On a folding engine hoist each leg lies between two upright plates, which join it to the base. Measured from the leg's pivot bolt (16 mm), the 16 mm lock pin is 230 mm ahead at the same height. The base's stub, 70 mm high and centred on that height, ends 35 mm behind the bolt at its top and 68 mm behind at its bottom. On the inner plates a 70 mm square cross tube butts 163 mm ahead, centred 5 mm low. A 12 mm caster pad fits between the plates from 177 to 273 mm ahead, its top 35 mm below the bolt. Each pair takes 20 kN upward through the stub, 156 mm behind the bolt, 26 kN down at the bolt and 31 kN up at the pin; overload at the shortest reach can make this 1.6 times as much. We need 16,000 a year.

The plate is a beam from the stub to the lock pin, with its worst section at the pivot hole. Half of 20 kN x 156 mm is 1.56 kN·m. A 70 x 10 mm section keeps 7.6 cm³ beside the hole, which gives 206 MPa, or 330 MPa at 1.6 times the load. S355 bears that; an 8 mm plate would reach about 410 MPa.

The plate is 367 mm long. It laps the stub by 42 to 75 mm for its welds and runs 27 mm past the lock hole's centre. It sits 5 mm below the bolt's height, level with the cross tube, so its lower edge also laps the caster pad by 5 mm for a weld.

Both holes are 16.5 mm, for free pins. It is laser cut with 5 mm corners, and one flat shape serves all four places.

CAD program (CadQuery, mm):

```python
"""Seat plate. The origin lies 210 mm behind the pivot bolt, at its height; x runs ahead and y up."""

import cadquery as cq

TUBE = 70
PIN_HOLE = 16.5
SEAT_T = 10
PLATE_R = 5
PIVOT_AT = 210
LOCK_AT = 440
SEAT_FROM, SEAT_TO, SEAT_DROP = 100, 467, 5

result = (
    cq.Workplane("XY")
    .center((SEAT_FROM + SEAT_TO) / 2, -SEAT_DROP)
    .rect(SEAT_TO - SEAT_FROM, TUBE)
    .extrude(SEAT_T)
    .edges("|Z")
    .fillet(PLATE_R)
    .cut(
        cq.Workplane("XY")
        .pushPoints([(PIVOT_AT, 0), (LOCK_AT, 0)])
        .circle(PIN_HOLE / 2)
        .extrude(SEAT_T)
    )
)
```
